We are looking for the cushion of a stool on which people work all day, rolling about by pushing with their feet. They weigh up to 110 kg, and must not slide forward off the seat or feel the board under them.

The board is 12 mm thick, 462 mm wide and 399 mm deep, flat in the middle and rising slightly at the sides. The cushion is glued to its top and edge, and must end flush with its underside, where the cover's hem is turned in. The cover is a single formed skin, 1 mm thick, glued on all over, and its skirt is pulled in under the board and stapled. So the surface has to be smooth, and free of undercuts from above down to its widest line. Round the lower edge, a shell's rim rises 10 mm above the board's underside; its inner face stands 11 mm outside the board, and the covered cushion must pass inside it.

The finished seat may be up to 520 × 450 mm. Volume is 20,000 a year.

Cutting a dish, a ridge and a pocket for the board out of block foam would be slow at this volume, so the cushion is moulded in cold-cure polyurethane.

The top is a dish inside a raised rim, which keeps the sitter centred. Over the board there is at least about 28 mm of foam in the dish and about 40 mm at the rim. Against sliding forward, a ridge nearly 30 mm high rises between the thighs. It runs out level through the front rim and lifts the front face with it, so there is no step for the cover to bridge. The rim also climbs a little towards the rear.

At its widest, above the shell, the foam is about 496 mm across. Below that it draws in, to about 5 mm outside the board at the underside, so that foam and cover pass inside the shell's rim. All changes of shape are rounded, which lets the skin follow them without folds.

The part in FreeCAD (millimetres):

```python
"""Seat foam."""

from math import exp, hypot, radians, sin, sqrt

import FreeCAD as App
import Part
from FreeCAD import Vector

BOARD_T = 12
BOARD_INSET = 17
COVER_T = 1
RING_STEP = 7  # between the sections of a pad's loft
SEAT_REAR_RISE, SEAT_FRONT_FALL, SEAT_REACH = 9, 3, 200  # so far from the middle
RIDGE_H, RIDGE_Y, RIDGE_W, RIDGE_L = 29, -124, 57, 85


def seat_crown(x, y):
    """Rim and dish rise to the rear and fall at the front. The ridge between the thighs runs out level through the rim, and lifts the front face with it."""
    return (SEAT_REAR_RISE if y > 0 else -SEAT_FRONT_FALL) * (y / SEAT_REACH) ** 2 + RIDGE_H * exp(-(x / RIDGE_W) ** 2 - ((y - RIDGE_Y) / RIDGE_L) ** 2)


OUTLINE = [(0, 216), (-90, 207), (-175, 172), (-232, 97), (-249, 0), (-238, -100), (-177, -173), (-86, -205), (0, -214)]
FLAT, RADIUS = 80, 700
CUSHION = [(13, -8), (11, 0), (6.7, 10), (0, 25), (3.5, 37), (13, 47), (24, 53), (31, 55), (38, 54), (47, 51.5), (70, 46.5), (125, 41)]  # side, rim and dish
MEAN_RADIUS = sum(hypot(*p) for p in OUTLINE) / len(OUTLINE)


def sag(x):
    return RADIUS - sqrt(RADIUS**2 - max(abs(x) - FLAT, 0) ** 2)


def behind(z, reach=320):
    """All that lies below the face which runs z above the board's underside."""

    def height(x):
        return RADIUS - sqrt((RADIUS - z) ** 2 - (x - FLAT) ** 2)

    def at(x, h):
        return Vector(x, reach, h)

    middle = (FLAT + reach) / 2
    flat = Part.LineSegment(at(-FLAT, z), at(FLAT, z)).toShape()
    right = Part.Arc(at(FLAT, z), at(middle, height(middle)), at(reach, height(reach))).toShape()
    below = Part.makePolygon([at(reach, height(reach)), at(reach, -100), at(-reach, -100), at(-reach, height(reach))])
    left = Part.Arc(at(-reach, height(reach)), at(-middle, height(middle)), at(-FLAT, z)).toShape()
    return Part.Face(Part.Wire([flat, right, *below.Edges, left])).extrude(Vector(0, -2 * reach, 0))


def positions(curve, fractions):
    """Points at these fractions of the curve's length."""
    length, first = curve.length(), curve.FirstParameter
    return [curve.value(curve.parameterAtDistance(length * f, first)) for f in fractions]


def plan(inset, count=48):
    """Points at even steps round the pad's outline, drawn in by inset."""
    points = OUTLINE + [(-x, y) for x, y in OUTLINE[-2:0:-1]]
    curve = Part.BSplineCurve()
    curve.interpolate(Points=[Vector(x, y, 0) for x, y in points], PeriodicFlag=True)
    return [p * (1 - inset / MEAN_RADIUS) for p in positions(curve, [i / count for i in range(count)])]


def closed(points):
    curve = Part.BSplineCurve()
    curve.interpolate(Points=points, PeriodicFlag=True, Parameters=[float(i) for i in range(len(points) + 1)])
    return Part.Wire([curve.toShape()])


def clamped(points, start, end):
    """A cubic spline through the points, with knots at chord lengths and the given derivatives at its ends."""
    spans = [b - a for a, b in zip(points, points[1:])]
    chords = [s.Length for s in spans]
    slopes = [start] + [Vector(0, 0, 0)] * (len(points) - 2) + [end]
    for _ in range(60):  # each pass at least halves the error
        for i in range(1, len(spans)):
            g, h = chords[i - 1], chords[i]
            pull = spans[i - 1] * (3 * h / g) + spans[i] * (3 * g / h)
            slopes[i] = (pull - slopes[i - 1] * h - slopes[i + 1] * g) * (0.5 / (g + h))
    poles, knots = [points[0]], [0.0]
    for i, h in enumerate(chords):
        poles += [points[i] + slopes[i] * (h / 3), points[i + 1] - slopes[i + 1] * (h / 3), points[i + 1]]
        knots.append(knots[-1] + h)
    curve = Part.BSplineCurve()
    curve.buildFromPolesMultsKnots(poles, [4] + [3] * (len(points) - 2) + [4], knots, False, 3)
    return curve


def dome(profile, wall, crown):
    """A smooth body, less a wall: the outline in rings along a profile (inset, height) from a flat skirt to the middle."""
    (edge, foot), top = profile[0], profile[-1][1]
    points = [Vector(x, y, 0) for x, y in (*profile, (MEAN_RADIUS, top))]
    curve = clamped(points, (points[1] - points[0]).normalize(), Vector(1, 0, 0))
    steps = round(curve.length() / RING_STEP)
    rings = [[p + Vector(0, 0, foot + sag(p.x) - (sag(p.x) + 30) * k / 6) for p in plan(edge + k / 3)] for k in range(6, 0, -1)]
    for point in positions(curve, [k / steps for k in range(steps + 1)]):
        inset, z = point.x, point.y
        rings.append([p + Vector(0, 0, z + sag(p.x) + crown(p.x, p.y, inset, z)) for p in plan(inset)])
    skin = [[p - (row[(j + 1) % len(row)] - row[j - 1]).cross(after[j] - before[j]).normalize() * wall for j, p in enumerate(row)]
            for before, row, after in zip(rings, rings[1:], rings[2:])]
    skirt = [Vector(p.x, p.y, rings[0][0].z) for p in skin[0]]
    a, b, c = skin[-1][::len(skirt) // 3]
    normal = (b - a).cross(c - a).normalize()
    cap = [p - normal * (p - a).dot(normal) for p in skin[-1]]
    return Part.makeLoft([closed(ring) for ring in (skirt, *skin[:-1], cap)], True, False, False, 8)


def cushion(wall):
    """The crown shapes the whole top, and fades down the side from the rim to the widest line."""
    widest, (rim, top) = min(CUSHION)[1], max(CUSHION, key=lambda p: p[1])

    def crown(x, y, inset, z):
        return seat_crown(x, y) * (1 if inset > rim else sin(radians(90 * max(z - widest, 0) / (top - widest))) ** 2)

    return dome(CUSHION, wall, crown)


def prism(inset):
    face = Part.Face(closed([p + Vector(0, 0, -10) for p in plan(inset)]))
    return face.extrude(Vector(0, 0, 80))


result = (
    cushion(COVER_T)
    .cut(behind(0))
    .cut(prism(BOARD_INSET).common(behind(BOARD_T)))
)
Part.show(result)
```
